Please close the open side of the rod eyes on a palletizing robot. Each robot has four such eyes, so we need 400 caps a year.

Depths are from the eye's outer face, which is about 99 mm across. The bore is 71.98 mm. A ball bearing's outer ring lies in it, with its face 12 mm down and a lip behind it; the cap should keep the ring against that lip. Inside, a locknut 52 mm across comes up to 4 mm below the face and the pin's end to 3 mm below. Both can turn against the eye, so nothing may touch them.

The rods load the bearing radially, so only small end forces reach the cap. It must keep dust and hose water out and stay in place without attention.

Two jobs meet in one small lid: sealing the bore and backing the bearing ring. A spigot 12 mm long does the second only at nominal sizes: the 27 mm ring may be 0.12 mm narrower, and then the flange lands first and leaves the ring that much play. So the spigot is 12.3 mm long, within 0.1 mm, and is pressed in until it meets the ring. With the lip 39 mm down, within 0.05 mm, the flange then stands 0.03 to 0.45 mm off the eye, and the press fit does the sealing.

The spigot measures 72.07 mm, so it presses in with 0.09 mm of interference and needs no screws. A 0.5 mm lead at its end starts it straight. Inside it is bored to 64 mm, which leaves 6 mm all round the locknut. The roof begins 0.5 mm above the flange's underside, so at least 3.5 mm from the pin's end.

The flange is 90 mm across, within the eye's face, and 4 mm high with a chamfered edge. All of it is round, so it is turned from 6061-T6 bar, which cuts fast and doesn't rust.

The model, in OpenSCAD:

```openscad
// Rod cap.

$fn = 180;

EYE_WIDE = 44;
EYE_LIP = 5;
N7 = 0.02;
ROD_BEARING_WIDE = 27;
ROD_BEARING_SEAT = 72 - N7;

CAP_PRESS = 0.09;
CAP_STAND = 0.3;  // the flange stands off the eye, so that the spigot always meets the ring
bore = ROD_BEARING_SEAT;
spigot = EYE_WIDE - EYE_LIP - ROD_BEARING_WIDE + CAP_STAND;  // within 0.1
d = 90;
high = 4;
room_d = 64;
room = 0.5;

tight = (bore + CAP_PRESS) / 2;

rotate_extrude()
    polygon([
        [room_d / 2, -spigot], [tight - 0.5, -spigot], [tight, 1 - spigot], [tight, 0], [d / 2, 0],
        [d / 2, high - 2], [d / 2 - 2, high], [0, high], [0, room], [room_d / 2, room]
    ]);
```
